In the middle of a toy's gear train we need a gear that takes the drive at 3:1 and passes it on at 3.4:1. It runs at 970 rpm in grease and carries up to 8 mN·m.

It turns on a 2.0 mm steel pin between bearing faces at heights -0.2 and 7.6.

Input: a 10-tooth pinion, module 0.5, 20°, profile shift +0.3, at heights 4.4 to 7.4, on an axis 10 mm away. Below it, from 3.3 to 4.4, is a disc of 6.6 mm radius.

Output: a 34-tooth wheel, module 0.5, shift -0.3, at heights 1 to 3.5, on an axis 11 mm away. A fixed boss 4.7 mm across stands on that axis from height 4.0 upward.

One per toy, 200,000 toys a year.

The ratios and centres settle the teeth: 30 on the wheel, 10 on the pinion, both module 0.5. I mould them together in acetal, which is strong enough at these loads and slides on steel.

The wheel sits at heights 5 to 7.2, inside the width of its driver. It is 15.7 mm across, which leaves 0.8 mm to the boss on the next axis. The pinion fills 0.6 to 5. Its tip radius of 3.1 mm clears the neighbour's disc by 0.3 mm.

A profile shift of +0.3 thickens the pinion's roots. At 8 mN·m each tooth carries 8/2.5 = 3.2 N over 2.5 mm of contact, about 9 MPa with a form factor of 0.3. Some 1 mm of acetal remains between the tooth roots and the 2.1 mm bore. The gate is on the wheel's plain face, clear of the hub's ends, which rub.

The part in build123d (millimetres):

```python
"""Second gear."""

import math
from build123d import *

def polar(at, distance, degrees):
    """The point that lies at a distance and an angle from another, in the gear's plane."""
    return at[0] + distance * math.cos(math.radians(degrees)), at[1] + distance * math.sin(math.radians(degrees))


PIN_DRAFT = 0.6
LEAD = 0.3  # the chamfer that leads a spigot, peg or shaft into its hole
MODULE, PRESSURE_ANGLE, SHIFT, THINNING = 0.5, 20, 0.3, 0.05
PINION_TEETH = 10
SECOND_TEETH = 30
GEAR_HUB_D = 3.9
GEAR_HUB_END = 7.4
GEAR_BORE = 2.1
SECOND_HUB = (0, GEAR_HUB_END)
SECOND_WHEEL, SECOND_PINION = (5, 7.2), (0.6, 5)  # heights of the two faces
UP = (Align.CENTER, Align.CENTER, Align.MIN)


def tapered(d, low, high, draft=PIN_DRAFT, mode=Mode.ADD):
    """Adds or cuts a round feature along z: d at low, narrowing toward high."""
    with Locations(Plane((0, 0, low), z_dir=(0, 0, high - low))):
        Cone(d / 2, d / 2 - abs(high - low) * math.tan(math.radians(draft)), abs(high - low), align=UP, mode=mode)


def eased(d, face, into):
    """Cuts the lead-in of a bore that runs along z from a face, upward (1) or downward (-1)."""
    tapered(d + 2 * LEAD, face, face + into * (LEAD + 0.2), 45, Mode.SUBTRACT)


def half_tooth(teeth, shift, radius, module=MODULE):
    """Half the angle, in radians, that an involute tooth takes up at a radius."""
    pressure, pitch = math.radians(PRESSURE_ANGLE), module * teeth / 2
    involute = lambda r: math.tan(a := math.acos(min(pitch * math.cos(pressure) / r, 1))) - a
    return (math.pi / 2 + 2 * shift * math.tan(pressure) - THINNING / module) / teeth + involute(pitch) - involute(radius)


def toothed(teeth, shift, low, high, module=MODULE, longer=0, deeper=0):
    """A spur wheel between two heights, with a tooth on +x."""
    pitch = module * teeth / 2
    root, tip = pitch - module * (1.25 - shift) - deeper, pitch + module * (1 + shift) + longer - THINNING * (shift > 0)
    start = max(pitch * math.cos(math.radians(PRESSURE_ANGLE)), root)
    with BuildPart() as wheel:
        with BuildSketch(Plane.XY.offset(low)):
            with BuildLine():
                for k in range(teeth):
                    at = lambda r, side, tooth=k: polar((0, 0), r, 360 * tooth / teeth + side * math.degrees(half_tooth(teeth, shift, r, module)))
                    for side in (-1, 1):
                        ThreePointArc(at(start, side), at((start + tip) / 2, side), at(tip, side))
                        if start > root:
                            Line(at(root, side), at(start, side))
                    Line(at(tip, -1), at(tip, 1))
                    Line(at(root, 1), at(root, -1, k + 1))
            make_face()
        extrude(amount=high - low)
    return wheel.part


teeth = SECOND_TEETH
wheel = SECOND_WHEEL
pinion = toothed(PINION_TEETH, SHIFT, *SECOND_PINION)
hub = SECOND_HUB

with BuildPart() as gear:
    with Locations((0, 0, hub[0])):
        Cylinder(GEAR_HUB_D / 2, hub[1] - hub[0], align=UP)
    add(toothed(teeth, -SHIFT, *wheel))
    add(pinion)
    Hole(GEAR_BORE / 2)
    eased(GEAR_BORE, hub[0], 1)

result = gear.part
```
